- The job: close the rear of a laser cutter's smoke trunk and lead the smoke into an exhaust duct.
- The trunk is 620 mm wide and 173 mm high outside, in 2 mm steel sheet, with 4 mm outside radii at its upper bends. At the foot its sides turn out into 30 mm flanges, which lie on a flat floor 680 mm wide.
- The duct is a steel tube, 152 mm outside and 148 mm inside. It butts against the rear face, on the trunk's centre line, 86 mm above the trunk's underside.
- Both joints must hold smoke under about 300 Pa of suction.
- The duct also takes the tug of a 6 inch hose pushed over its far end.
- 200 a year.

A flat sheet is enough here. It measures 620 x 173 mm like the trunk, with 4 mm radii at all four corners, so its edge follows the folded roof and a TIG seam can run along it. The lower corners don't match the trunk: its sides bend out into the flanges there, and a slit about 2.5 mm wide and 0.7 mm high stays open at each. The welder must close both with filler rod, or the joint leaks.

The hole is 146 mm, a little smaller than the duct's 148 mm bore. The tube's whole end therefore stands on metal, with 1 mm to spare inside, and is welded round the outside. A hole of 152 mm would let the tube slip through and leave its depth to a fixture.

With the duct 86 mm up, 10 mm of sheet remains below it and 11 mm above, enough for the weld. The thickness is 2 mm, like trunk and duct, so all three heat evenly in the seam. Laser-cut DC01 needs no bend and no other work before it is welded in and powder coated.

CAD program (build123d, mm):

```python
"""Trunk end."""

from build123d import *

FRONT = (0, -1, 0)
UP = (0, 0, 1)
UNDER = (Align.CENTER, Align.CENTER, Align.MAX)
PANEL_T = 2
SILL_Z = (110, 210)
TRUNK_W = 620
TRUNK_TOP = 383
DUCT_D = 152
DUCT_Z = 296


def at(point, way=UP, x=None):
    """The place of a piece whose own z points along way."""
    return Plane(point, x_dir=x, z_dir=way).location


def seats(points, way):
    return [at(p, way) for p in points]


def holes(points, face, d, depth):
    """Holes into a face that looks along face."""
    with Locations(*seats(points, face)):
        Cylinder(d / 2, depth, align=UNDER, mode=Mode.SUBTRACT)


TRUNK_H = TRUNK_TOP - SILL_Z[1]

with BuildPart() as end:
    with BuildSketch(Plane.XZ):
        with Locations((0, TRUNK_H / 2)):
            RectangleRounded(TRUNK_W, TRUNK_H, 2 * PANEL_T)
    extrude(amount=-PANEL_T)
    holes([(0, 0, DUCT_Z - SILL_Z[1])], FRONT, DUCT_D - 3 * PANEL_T, PANEL_T)

result = end.part
```
